A child in full swing can tip our garden swing, so every leg has to be tied to a concrete footing level with the turf. Design the tie: 8,000 a year.

Datum is the line where the leg's outer face meets the ground. From there the face leans back 15 degrees from the vertical. The leg is 70 mm square pine and also slopes 30 degrees to one side within that face. The foot itself rests on the ground and carries the weight.

The tie takes about 65 N of uplift and 185 N along the ground, parallel to the leg's face. The buyer sets an M10 wedge anchor with the swing already standing, so a drill has to come in from straight above. The spot is wet for most of the year, and the wood near the ground will be the dampest.

The foot carries the weight, so this piece only holds it down and in place. One bent strip is enough: S235 steel, 50 × 4.76 mm, blanked and pierced in a die, bent once and hot-dip galvanised for the wet ground.

The upright arm is 130 mm long and follows the leg's lean, so the two arms stand 105 degrees apart. Its two 10 mm holes, for 8 mm coach screws, are 70 and 110 mm up. There the screws go across the grain, above the turf, where they can be seen and retightened. The leg slopes sideways as it rises, so the tie is not centred on the foot: its middle sits 90 mm × tan 30° = 52 mm along the datum line from the middle of the foot, on the side toward which the leg rises. Both screws then enter 10 mm from the leg's middle line.

The ground arm reaches 60 mm out, with a 12 mm hole for the M10 anchor 38 mm from the corner. The leg leans away above it, so the drill has a clear line. Uplift bends the arm with 65 N × 38 mm = 2.5 Nm, about 13 MPa. The thrust twists the upright arm with 185 N × 38 mm = 7.0 Nm, about 20 MPa in shear. S235 yields at 235 MPa in tension and about 136 MPa in shear, so the strip has plenty in hand. The free corners are rounded to 15 mm because bare feet pass here.

The model, in FreeCAD:

```python
"""Anchor. Takes the uplift and the thrust of swinging; the foot itself stands on the ground."""

from math import cos, radians, sin, tan
import FreeCAD as App
import Part
from FreeCAD import Vector

LEAN = 15
ANCHOR_W, ANCHOR_T, ANCHOR_R, ANCHOR_BEND_R = 50, 4.76, 15, 5  # 3/16 inch strip
ANCHOR_H, ANCHOR_SCREWS = 130, (70, 110)  # up the frame's slope; the screws go in across the grain, clear of the turf
ANCHOR_L, ANCHOR_BOLT_X, ANCHOR_HOLE = 60, 38, 12  # out from the leg; the hole takes an M10 wedge anchor and is open to the sky
COACH_HOLE = 10

s, c = sin(radians(LEAN)), cos(radians(LEAN))
inner_x = ANCHOR_T * tan(radians(90 - LEAN) / 2)


def edge_at(shape, point):
    """The edge whose middle is nearest to the point."""
    return min(shape.Edges, key=lambda edge: edge.CenterOfMass.distanceToPoint(point))


# side profile with a sharp bend, across the full width
profile = [
    (0, 0),
    (ANCHOR_L, 0),
    (ANCHOR_L, ANCHOR_T),
    (inner_x, ANCHOR_T),
    (-ANCHOR_H * s + ANCHOR_T * c, ANCHOR_H * c + ANCHOR_T * s),
    (-ANCHOR_H * s, ANCHOR_H * c),
]
points = [Vector(x, -ANCHOR_W / 2, z) for x, z in profile]
anchor = Part.Face(Part.makePolygon(points + points[:1])).extrude(Vector(0, ANCHOR_W, 0))

# bend, outside and inside
anchor = anchor.makeFillet(ANCHOR_BEND_R + ANCHOR_T, [edge_at(anchor, Vector(0, 0, 0))])
anchor = anchor.makeFillet(ANCHOR_BEND_R, [edge_at(anchor, Vector(inner_x, 0, ANCHOR_T))])

# rounded corners at both ends
ends = [
    (ANCHOR_L, ANCHOR_T / 2),
    (-ANCHOR_H * s + ANCHOR_T / 2 * c, ANCHOR_H * c + ANCHOR_T / 2 * s),
]
corners = [edge_at(anchor, Vector(x, y, z)) for x, z in ends for y in (-ANCHOR_W / 2, ANCHOR_W / 2)]
anchor = anchor.makeFillet(ANCHOR_R, corners)

# coach screw holes, square to the leg
for up in ANCHOR_SCREWS:
    anchor = anchor.cut(Part.makeCylinder(COACH_HOLE / 2, ANCHOR_T, Vector(-up * s, 0, up * c), Vector(c, 0, s)))

# wedge anchor hole in the ground arm
anchor = anchor.cut(Part.makeCylinder(ANCHOR_HOLE / 2, ANCHOR_T, Vector(ANCHOR_BOLT_X, 0, 0)))

result = anchor
Part.show(result)
```
